This shaft swings 14° to close and open three breaker poles, 500 a year. Datum: the truck's middle, x along the shaft.

Two ball bearings, 30 × 55 × 13, sit at x ±140.35. Levers are fixed to the shaft without play: pole levers, 15.9 wide, at x −210, 0 and 210; drive levers, 12.7 wide, at 56.4 and 106.4; a spring lever, 12.7 wide, at −179.7. Hubs outside the bearings are bored 30. Those between them can be bored to suit, up to 38.

Closed, each pole loads its lever with 2 kN at 60 mm, and the spring lever adds about 60 N m; the drive levers hold it all. On opening, a pole can jerk its lever with up to 20 kN for an instant. Levers have to slide on at assembly.

The jerk decides the material. At the spring lever, 20 kN acting 30 mm further out and 60 mm off the axis gives about 610 N m of bending and 1200 N m of torsion. In a 30 mm shaft with an 8 mm cross hole that is roughly 660 MPa combined. Tempered C45 yields at about 430, so I use tempered 42CrMo4, near 750. The margin is thin and needs a test.

Each lever is held by a cross pin, which leaves no play and needs no keyway. The drive levers and the spring lever have 8 mm pins. At the pole levers such a pin would be too weak: in the 30 mm shaft the jerk's 1200 N m puts 40 kN on each end of it, and a heavy-duty coiled pin of 8 mm shears at about 27 kN an end. So these three have 12 mm pins, good for about 60 kN an end. At the outer two, the larger hole brings the 30 mm shaft to about 600 MPa, mostly from torsion.

In a hub 15.9 wide, a 12 mm pin would leave only 2 mm on either side. I ask the levers' designer for hubs 24 wide on the pole levers, still Ø50 and with the arms as they are, and for bores of 38 in the middle pole lever and both drive levers.

The middle is Ø38, so its ends form shoulders for the bearings. A jerk at the middle pole gives about 620 MPa at the 12 mm hole there; a middle of Ø35 would see about 870, past the steel's 750. The bearing seats are ground 0.015 over 30; the lever seats are 0.02 under size, so levers slide on and only the bearings are pressed. The shaft is 444 long, which ends it flush with the outer levers' hubs.

The part in build123d (millimetres):

```python
"""Main shaft."""

from itertools import pairwise
from build123d import *

def grid(us, vs):
    return [(u, v) for u in us for v in vs]


def both(half, middle=0):
    return (middle - half, middle + half)


PLATE_13 = 12.7
PLATE_16 = 15.88
CENTRE = [(0, 0)]
POLE_PITCH = 210
PHASE_X = (-POLE_PITCH, 0, POLE_PITCH)
CHEEK_IN = 134
CHEEK_OUT = CHEEK_IN + PLATE_13
CHEEK_X = CHEEK_IN + PLATE_13 / 2
MAIN_D = 30
HUB_FIT = 0.02
FREEWHEEL, BACKSTOP = (30, 62, 16), (25, 52, 15)  # bore, outside, width
SEAT_FIT = 0.015
DRIVE_LEVER_X = (50, 100)
OPENING_LEVER_X = -186
CAM_SHAFT_D = 25
CRANK_X = CHEEK_OUT + 0.3
GEAR_X = (-168, -152)
HAND_LEVER_X = -110
HUB_SEAT_X = (GEAR_X[0] - 1, HAND_LEVER_X + FREEWHEEL[2])
HUB_FLANGE_X = (-93, -81)
HUB_BUSH = (18, 20, 20)
DOG_X = HUB_FLANGE_X[1] + 0.2
MAIN_MIDDLE_D, CAM_MIDDLE_D, MAIN_SHOULDER, CAM_SHOULDER = 38, 28, CHEEK_X - 6.5, CHEEK_OUT - BACKSTOP[2]
SHAFT_STEPS = {  # diameters, and the x at which they begin and end
    "Main shaft": ((MAIN_D - HUB_FIT, MAIN_D + SEAT_FIT, MAIN_MIDDLE_D - HUB_FIT, MAIN_D + SEAT_FIT, MAIN_D - HUB_FIT),
                   sorted((*both(POLE_PITCH + 12), *both(CRANK_X), *both(MAIN_SHOULDER)))),
    "Cam shaft": ((HUB_BUSH[0] - HUB_FIT, CAM_MIDDLE_D - HUB_FIT, CAM_SHAFT_D + SEAT_FIT, CAM_SHAFT_D - HUB_FIT),
                  (HUB_SEAT_X[0], DOG_X, CAM_SHOULDER, CRANK_X, CRANK_X + PLATE_16)),
}
CROSS_PIN = dict.fromkeys((MAIN_D, MAIN_MIDDLE_D), (8, 50)) | dict.fromkeys((CAM_SHAFT_D, CAM_MIDDLE_D), (6, 40))
POLE_CROSS_PIN = (12, 50)  # diameter and length; at the pole levers, which a pole can jerk with 1200 N m
MAIN_PIN_X = [x + PLATE_13 / 2 for x in (*DRIVE_LEVER_X, OPENING_LEVER_X)]
PLANES = {"x": Plane.YZ, "y": Plane.XZ, "z": Plane.XY}
WAYS = {"x": Vector(1, 0, 0), "y": Vector(0, 1, 0), "z": Vector(0, 0, 1)}
CUT = Mode.SUBTRACT


def circles(d, spots=CENTRE):
    with BuildSketch(mode=Mode.PRIVATE) as sketch:
        with Locations(*spots):
            Circle(d / 2)
    return sketch.sketch


def prism(axis, start, end, sketch, mode=Mode.ADD):
    placed = Pos(WAYS[axis] * min(start, end)) * (PLANES[axis] * sketch)
    extrude(placed, amount=abs(end - start), dir=WAYS[axis], mode=mode)


def bosses(axis, start, end, d, spots=CENTRE):
    prism(axis, start, end, circles(d, spots))


def holes(axis, start, end, d, spots=CENTRE):
    prism(axis, start, end, circles(d, spots), CUT)


stock = 0
name = "Main shaft"
pin_d = CROSS_PIN[MAIN_D][0]
pins = MAIN_PIN_X
stock = stock

diameters, xs = SHAFT_STEPS[name]
with BuildPart() as part:
    for d, ends in zip(diameters, pairwise(xs)):
        bosses("x", *ends, round(d) + stock if stock else d)
    rims = part.edges().filter_by(GeomType.CIRCLE).sort_by(Axis.X)
    chamfer([rims[0], rims[-1], *rims.sort_by(SortBy.RADIUS)[-2:]], 0.5 + stock / 2)
    holes("z", *both(max(diameters)), pin_d, grid(pins, [0]))
    holes("z", *both(max(diameters)), POLE_CROSS_PIN[0], grid(PHASE_X, [0]))

result = part.part
```
